Design the metal frame of a swing handle that unlatches a small optical module. Datum: the hinge axis, with y rearward, z up and x from the middle, handle shut and hanging down.

It turns 85° forward on two fixed pins of 1.5 mm. Between it and the nose runs a release slider, outer faces at x ±9.15. Two drive pins with 1.0 mm shanks are fixed in the frame at y 1.56, z -1.09 and reach into the slider. The slider's sides have 1.3 mm holes at y -0.35, z -5.6, which should hold the handle shut. At full swing a lug on each side of the slider, rear face at y 0.99, z -4.75 to -4.25, should stop the frame.

A plastic grip will be moulded round the lower end, centred at z -10.25. Fingers pull 30 N there with the handle open, either straight forward or onward past the stop. Neighbouring modules limit the width to 23.5 mm. Yearly need: 50,000.

A U of 0.5 mm stainless 304 strip does this in one piece from a progressive die. The arms' inner faces are at x ±9.25, which leaves 0.1 mm to the slider, and the frame is 19.5 mm wide.

The hinge holes are 1.6 mm for free turning; the drive-pin holes are 1.0 mm, to be filled by riveting. A cone-shaped dimple in each arm, 0.35 mm high, crosses the gap and enters the slider's hole by 0.25 mm. It clicks out when the slider's sides spring inward.

A beak reaches 5.3 mm behind the hinge. Its edge is angled to stand upright at 85°, so it meets the lug flat. With 30 N on the grip each lug sees 30 x 10.25 / 4.5 / 2 = 34 N.

The crossbar is 3.1 mm wide at its ends. Alone it would see about 550 MPa there with 30 N at its centre and both ends held, so it relies on the grip to share the bending.

The model, in OpenSCAD:

```openscad
// Bail.

$fn = 96;
eps = 0.01;

NOSE_X = 8.5;
STRIP_T = 0.5;
BEND_R = 0.5;
CHEEK_GAP = 0.15;
BAIL_GAP = 0.1;
PIVOT_Y = 2.5;
PIVOT_Z = 11.3;
CRANK = 1.9;
CRANK_ANGLE = 55;
SWING = 85;
CAM_Y = CRANK * sin(CRANK_ANGLE);
CAM_Z = -CRANK * cos(CRANK_ANGLE);
STROKE = CAM_Y + CRANK * sin(SWING - CRANK_ANGLE);
JOURNAL_D = 1.5;
PIN_PLAY = 0.1;
CAM_SHANK = 1;
// about the pivot; holds the bail shut
DIMPLE_Y = -0.35;
DIMPLE_Z = -5.6;
DIMPLE_D = 0.8;
DIMPLE_H = 0.35;
STOP_Y = 6;
CHEEK_X = NOSE_X + CHEEK_GAP;
CORNER_R = 0.25;
BAIL_X = CHEEK_X + STRIP_T + BAIL_GAP;
BAIL_FRONT = -1.8;
BAIL_TOP = 2.3;
BEAK = 5.3;
BEAK_ROOT = 3.8;
BAR_FRONT = -1.4;
BAR_REAR = 1.7;
BAR_BELLY = 3.5;
GRIP_X = 10.8;
GRIP_H = 2.1;
GRIP_SCOOP = 1.6;
GRIP_SCOOP_X0 = 2;
GRIP_SCOOP_X1 = 6.5;
BAR_Z = GRIP_H / 2 - PIVOT_Z;
// stands upright against the lug when open
BEAK_EDGE = [
    for (y = [BEAK, BEAK_ROOT])
        [y, (STOP_Y - STROKE - PIVOT_Y - y * cos(SWING)) / sin(SWING), CORNER_R]
];
BAIL_ARM = [
    [BAR_FRONT, BAR_Z + GRIP_H],
    [BAIL_FRONT, BAIL_TOP, 1.6],
    [BEAK, BAIL_TOP, 1.2],
    each BEAK_EDGE,
    [3.5, -1.7, 2],
    [2.1, -3.2, 2],
    [BAR_REAR, BAR_Z + GRIP_H],
];
BAR_SCOOP = [
    [GRIP_SCOOP_X0, BAR_FRONT + GRIP_SCOOP, 3],
    [GRIP_SCOOP_X1 + 0.5, BAR_FRONT],
    [GRIP_SCOOP_X1 + 0.5, BAR_FRONT - eps],
];
BAR_SWELL = [
    [GRIP_SCOOP_X1 - 2, BAR_BELLY, 3],
    [GRIP_SCOOP_X1 + 1, BAR_REAR],
    [GRIP_SCOOP_X1 + 1, BAR_REAR - eps],
];

function unit(v) = v / norm(v);

// The arc that rounds corner p between its neighbours a and b.
function fillet(a, p, b, radius) =
    let (
        u = unit(a - p),
        v = unit(b - p),
        half = acos(u * v) / 2,
        centre = p + unit(u + v) * radius / sin(half),
        from = p + u * radius / tan(half) - centre,
        start = atan2(from[1], from[0]),
        sweep = -sign(cross(u, v)) * (180 - 2 * half),
        steps = ceil($fn * abs(sweep) / 360)
    )
    [for (i = [0:steps])
        let (angle = start + sweep * i / steps)
        centre + radius * [cos(angle), sin(angle)]];

// A polygon through corners [u, v] or [u, v, radius].
module outline(corners) {
    n = len(corners);
    points = [for (c = corners) [c[0], c[1]]];
    polygon([
        for (i = [0:n - 1])
            each len(corners[i]) == 3
                ? fillet(points[(i + n - 1) % n], points[i], points[(i + 1) % n], corners[i][2])
                : [points[i]]
    ]);
}

// The corners of a right half, and their mirror image.
function both_sides(corners) = [
    each corners,
    for (i = [len(corners) - 1:-1:0])
        let (c = corners[i])
        len(c) == 3 ? [-c[0], c[1], c[2]] : [-c[0], c[1]]
];

// the section of the bent strip
STRIP = [
    [BAIL_X, BAR_Z + STRIP_T / 2, BEND_R],
    [BAIL_X, BAIL_TOP + eps],
    [BAIL_X + STRIP_T, BAIL_TOP + eps],
    [BAIL_X + STRIP_T, BAR_Z - STRIP_T / 2, BEND_R + STRIP_T],
];

module strip() {
    rotate([90, 0, 0])
        linear_extrude(2 * (BEAK + eps), center = true)
            outline(both_sides(STRIP));
}

module arm() {
    rotate([90, 0, 90])
        linear_extrude(2 * GRIP_X, center = true)
            outline([
                [BAR_FRONT, BAR_Z - STRIP_T],
                each BAIL_ARM,
                [BAR_REAR, BAR_Z - STRIP_T],
            ]);
}

module pivots() {
    rotate([90, 0, 90])
        linear_extrude(2 * GRIP_X, center = true) {
            circle(d = JOURNAL_D + PIN_PLAY);
            translate([CAM_Y, CAM_Z]) circle(d = CAM_SHANK);
        }
}

module scoop() {
    translate([0, 0, BAR_Z])
        linear_extrude(2 * STRIP_T, center = true)
            outline(both_sides(BAR_SCOOP));
}

module swell() {
    translate([0, 0, BAR_Z])
        linear_extrude(STRIP_T, center = true)
            outline(both_sides(BAR_SWELL));
}

// A cone that narrows inwards from x = face on one side.
module dimple(face, side) {
    translate([side * (face + eps), DIMPLE_Y, DIMPLE_Z])
        rotate([0, -90 * side, 0])
            cylinder(h = DIMPLE_H + eps, r1 = DIMPLE_D / 2 + DIMPLE_H + eps, r2 = DIMPLE_D / 2);
}

module bail() {
    difference() {
        union() {
            difference() {
                intersection() {
                    strip();
                    arm();
                }
                pivots();
                scoop();
            }
            swell();
            // dimples, which click into the holes in the slider's cheeks
            for (side = [-1, 1]) dimple(BAIL_X, side);
        }
        for (side = [-1, 1]) dimple(BAIL_X + STRIP_T, side);
    }
}

bail();
```
